Each leg strut of a drone's landing gear meets the hub in this part. Datum: the point where the strut's axis crosses the hub plate's flat underside.

- Strut: carbon tube, 20 mm outside, leaning outward 18 degrees from the vertical. Its mitred top touches the plate. A 3.4 mm hole crosses it, parallel to the plate and square to the lean, 24 mm down its axis.
- Hub: four M3 screws come down through the plate on a 26 x 16 mm rectangle about the datum, the 16 mm along the lean. They reach 7.6 mm below the plate.
- Worst landing: 750 N upward at the foot, 157 mm outboard of the datum.
- The leg must come off the hub with hand tools.
- Wet grass and dust.
- 200 a year.

The load gives 750 × 0.157 = 118 N m at the plate. The socket needs a wide seat there and a long hold on the tube.

Nearly all of it is round about the strut's axis, so I turn it from 6061-T6 and then cut its top at 18 degrees. The head is 40 mm across. If the seat tips about its edge, the far screws pull about 1.5 kN each, which a steel M3 bears. They enter M3 threads 8.5 mm deep, cut square to the seat, and the drill's end stays inside the head.

Below the head a 28 mm neck reaches 32 mm down the strut. The 20.1 mm bore leaves a thin film for glue. Two flats, 25 mm apart, give the cross bolt's head and nut a square seat. The bolt holds the strut if the glue fails. At the flats 2.4 mm of wall remains. The mouth is chamfered, so that it doesn't cut into the carbon.

CAD program (build123d, mm):

```python
"""Strut socket. Turned about the strut's axis; its top is cut at the splay angle and lies against the bottom plate."""

from build123d import *

M3, M3_CORE, M3_CLEAR = 3, 2.5, 3.4
LEAD_IN = 0.3
SPLAY = 18
SOCKET_D, SOCKET_HEAD, SOCKET_NECK_D, SOCKET_DEPTH, SOCKET_BORE = 40, 14, 28, 32, 20.1
SOCKET_FLATS, SOCKET_FLAT_LENGTH, SOCKET_BOLT_AT = 25, 16, 24
SOCKET_SCREWS = (26, 16)
SOCKET_THREAD = 8.5
UP = (Align.CENTER, Align.CENTER, Align.MIN)
DOWN = (Align.CENTER, Align.CENTER, Align.MAX)
SIDES = (1, -1)


def grid(width, depth, x=0, y=0):
    """The four corners of a rectangle about x, y."""
    return [(x + i * width / 2, y + j * depth / 2) for j in SIDES for i in SIDES]


seat = Plane(Rot(-SPLAY, 0, 0))
with BuildPart() as socket:
    with Locations((0, 0, -SOCKET_HEAD)):
        Cylinder(SOCKET_D / 2, 2 * SOCKET_HEAD, align=UP)
        Cylinder(SOCKET_NECK_D / 2, SOCKET_DEPTH - SOCKET_HEAD, align=DOWN)
    Hole(SOCKET_BORE / 2)
    chamfer(socket.faces().sort_by(Axis.Z)[0].edges(), 2 * LEAD_IN)
    split(bisect_by=seat, keep=Keep.BOTTOM)
    with Locations((0, 0, SOCKET_FLAT_LENGTH - SOCKET_DEPTH)), GridLocations(SOCKET_FLATS + 10, 0, 2, 1):
        Box(10, SOCKET_D, SOCKET_DEPTH, align=DOWN, mode=Mode.SUBTRACT)
    with Locations(Pos(0, 0, -SOCKET_BOLT_AT) * Rot(0, 90, 0)):
        Hole(M3_CLEAR / 2)
    with Locations(seat), Locations(grid(*SOCKET_SCREWS)):
        Cylinder(M3 / 2, SOCKET_THREAD, align=DOWN, mode=Mode.SUBTRACT)
        Cylinder(M3_CORE / 2, SOCKET_THREAD + 2, align=DOWN, mode=Mode.SUBTRACT)

result = socket.part
```
